- Stiffens the side wing of a skidder's log shield, a 12 mm steel plate, on the face that the logs meet.
- Datum: the shield's centre line, on that rear face, 150 above the shield's mid-height.
- Inboard: a guide bar 30 thick ends 227 from the datum, and a 13 mm thicker stack on it ends at 224. The part may join the bar but must clear the stack.
- Support: an arm 25 thick stands on the plate's other face, centred at 275.
- Load: a shackle hole at 565, 45 above the datum. One chain there can take the machine's full drive force, 20 kN, straight rearward.
- The wing ends at about 658 at this height.
- Logs strike and slide along it. Twenty a year.

The shackle's 20 kN bends the wing over the arm, and the moment grows steadily toward it. So the rib is shaped like the moment: 20 deep at its tip and 70 over the arm.

At the arm's outer face, 287.5 from the centre line, 20 kN x 278 mm = 5.6 kNm. A rib 20 thick and 70 deep, working with a 100 mm strip of the plate, has a section modulus of 31 cm³: about 180 MPa. The bare 12 mm strip would have 2.4 cm³ and would fold.

The rib runs out to 625, past the shackle hole, so the load enters it before its end. Inboard it starts at 227 with a depth of 30, the guide bar's own thickness, so the two can be welded end to end. From there it rises at a slant, clear of the stack.

The outer corners are rounded so that logs slide off. It is plasma cut from S355; one shape, turned over, serves both wings.

CAD program (CadQuery, mm):

```python
"""Lower wing rib."""

import cadquery as cq

CLEVIS = 20
TONGUE = 30
RAIL_X = 275
WING_RIB_X = (545, 625)
WING_RIB_H = (70, 20)
WAY_X = 202
WAY_W = 50

end = WING_RIB_X[1]

x, (deep, shallow) = WAY_X + WAY_W / 2, WING_RIB_H
result = (
    cq.Workplane("XY")
    .polyline([(x, 0), (end, 0), (end, shallow), (RAIL_X + 40, deep), (x + 30, deep), (x, TONGUE)])
    .close()
    .extrude(CLEVIS / 2, both=True)
    .edges(cq.selectors.NearestToPointSelector((end, shallow, 0)))
    .fillet(10)
    .edges(cq.selectors.NearestToPointSelector((RAIL_X + 40, deep, 0)))
    .fillet(30)
    .edges(cq.selectors.NearestToPointSelector((x + 30, deep, 0)))
    .fillet(10)
)
```
